A vacuum clamp's lever pulls on a spring through this part. Take the slide pin's axis, unloaded, as origin, with y toward the lever.

- The 4.76 mm slide pin must stop the part at the origin and let it rise 4 mm.
- The spring is 13.5 mm outside and 8.7 mm inside. Its upper end sits at y = -7.2. It is 18.2 mm long at 200 N, and gives 480 N after the 4 mm rise. This part carries and centres its lower end.
- The lever turns at (1.2, 31) on a rivet with a 4.5 mm shoulder and a 3.5 mm tail, which is clinched on the rear side.
- A 1.2 mm lock pin passes at (3.5, 42.6), and through a 2.0 mm hole in the lever whose centre may lie 0.7 mm off.
- Lever (16 mm wide), spring saddle (15.9 mm) and jaws (15.8 mm) move freely inside.
- The rear cheek's edges are stops: for a rib on the lever when it is thrown right back, and against a pad on the lower jaw when the clamp is open. The rib passes over the cheek's top 15.9 mm from the lever's axis.
- Room air, alcohol, up to 130 °C.
- 10,000 a year.

A U of 1.5 mm annealed 304 strip carries the pull on both sides of the lever and closes under the spring. At this volume a progressive die pierces, embosses and folds it. The bends have an inside radius of one thickness.

The cheeks stand 16.3 mm apart, which leaves the lever 0.3 mm of play. The slots are 8.76 x 5.4 mm: 8.76 - 4.76 = 4 mm of travel. Beside them the tension is 480 / (2 x 9.1 x 1.5) = 18 MPa.

The floor is the critical place. It is 14.5 mm wide to support the whole spring. With its corners taken as hinges, 240 N x 5.4 mm over 5.4 mm³ gives about 240 MPa. That is above yield: annealed 304 is sure of only 205 MPa cold and about 150 MPa at 130 °C, so the floor as drawn can sag for good. Before it is made, the strip must go to 2 mm, with all inside sizes and bend radii kept and the rivet's shoulder 0.5 mm and its grip 1 mm longer: 240 N x 5.6 mm over 9.7 mm³ gives 140 MPa. The bent corners take a share, but this needs a test. A pressed boss 1.2 mm high centres the spring.

The front rivet hole is 4.7 mm and the rear one 3.6 mm, so the shoulder bears on the rear cheek. The 2.6 mm lock hole allows for the offset.

CAD program (FreeCAD, mm):

```python
"""Link."""

import math

import FreeCAD as App
import Part
from FreeCAD import Vector

PIN_D = 4.76
SHEET = 1.5
LINK_W = 19.3
CHEEK_W = 14.5
CHEEK_H = 46
LINK_DROP = 26.9
CHEEK_TOP = [((CHEEK_W / 2, CHEEK_H), 3.6), ((1.9, CHEEK_H), 3.2), ((-CHEEK_W / 2, 34), 8)]
PIVOT, LOCK, LOCK_D = Vector(1.2, 31, 0), Vector(3.5, 42.6, 0), 2.6
SLOT_W, TRAVEL = 5.4, 4
SLOT_L, SLOT_MIDDLE = PIN_D + TRAVEL, -TRAVEL / 2
BOSS_D = 5
BOSS_H = 1.2
TAIL_HOLE = 3.6
CHEEK_HOLE = 4.7


def outline(*corners):
    """A face from corners: (point, corner radius)."""
    points = [Vector(*point) for point, _ in corners]
    bends = []
    for i, (_, radius) in enumerate(corners):
        here = points[i]
        back = (points[i - 1] - here).normalize()
        ahead = (points[(i + 1) % len(points)] - here).normalize()
        half = back.getAngle(ahead) / 2
        reach = radius / math.tan(half)
        middle = here + (back + ahead).normalize() * (radius / math.sin(half) - radius)
        bends.append((here + back * reach, middle, here + ahead * reach, radius))
    edges = []
    for (start, middle, end, radius), (following, *_) in zip(bends, bends[1:] + bends[:1]):
        if radius:
            edges.append(Part.Arc(start, middle, end).toShape())
        edges.append(Part.LineSegment(end, following).toShape())
    return Part.Face(Part.Wire(edges))


def stirrup(width, drop, cheek, top):
    """A U of sheet, bent at a radius of one thickness."""
    outer, inner = width / 2, width / 2 - SHEET
    floor, end = SHEET - drop, 3 * drop
    bent = outline(
        ((-cheek, end, -outer), 0),
        ((-cheek, -drop, -outer), 2 * SHEET),
        ((-cheek, -drop, outer), 2 * SHEET),
        ((-cheek, end, outer), 0),
        ((-cheek, end, inner), 0),
        ((-cheek, floor, inner), SHEET),
        ((-cheek, floor, -inner), SHEET),
        ((-cheek, end, -inner), 0),
    ).extrude(Vector(2 * cheek, 0, 0))
    side = outline(((-cheek / 2, -drop), 0), ((cheek / 2, -drop), 0), *top)
    side.translate(Vector(0, 0, -width))
    return bent.common(side.extrude(Vector(0, 0, 2 * width)))


def boss(y, top):
    """Pressed into a floor, it centres an end of the spring."""
    return Part.makeCone(top / 2 + BOSS_H, top / 2, BOSS_H, Vector(0, y, 0), Vector(0, 1, 0))


def slot(length, width, middle):
    """A face, long in y."""
    r = width / 2
    low, high = middle - length / 2, middle + length / 2
    return Part.Face(Part.Wire([
        Part.Arc(Vector(r, high - r, 0), Vector(0, high, 0), Vector(-r, high - r, 0)).toShape(),
        Part.LineSegment(Vector(-r, high - r, 0), Vector(-r, low + r, 0)).toShape(),
        Part.Arc(Vector(-r, low + r, 0), Vector(0, low, 0), Vector(r, low + r, 0)).toShape(),
        Part.LineSegment(Vector(r, low + r, 0), Vector(r, high - r, 0)).toShape(),
    ]))


underside = -LINK_DROP
part = stirrup(LINK_W, LINK_DROP, CHEEK_W, CHEEK_TOP)
part = part.fuse(boss(underside + SHEET, BOSS_D))
part = part.cut(boss(underside, BOSS_D))

below = Vector(0, 0, -LINK_W)
part = part.cut(slot(SLOT_L, SLOT_W, SLOT_MIDDLE).translated(below).extrude(Vector(0, 0, 2 * LINK_W)))
part = part.cut(Part.makeCylinder(TAIL_HOLE / 2, 2 * LINK_W, PIVOT + below))
part = part.cut(Part.makeCylinder(LOCK_D / 2, 2 * LINK_W, LOCK + below))
# the rivet's shoulder passes the front cheek and bears on the rear one
part = part.cut(Part.makeCylinder(CHEEK_HOLE / 2, LINK_W, PIVOT))

result = part.removeSplitter()
Part.show(result)
```
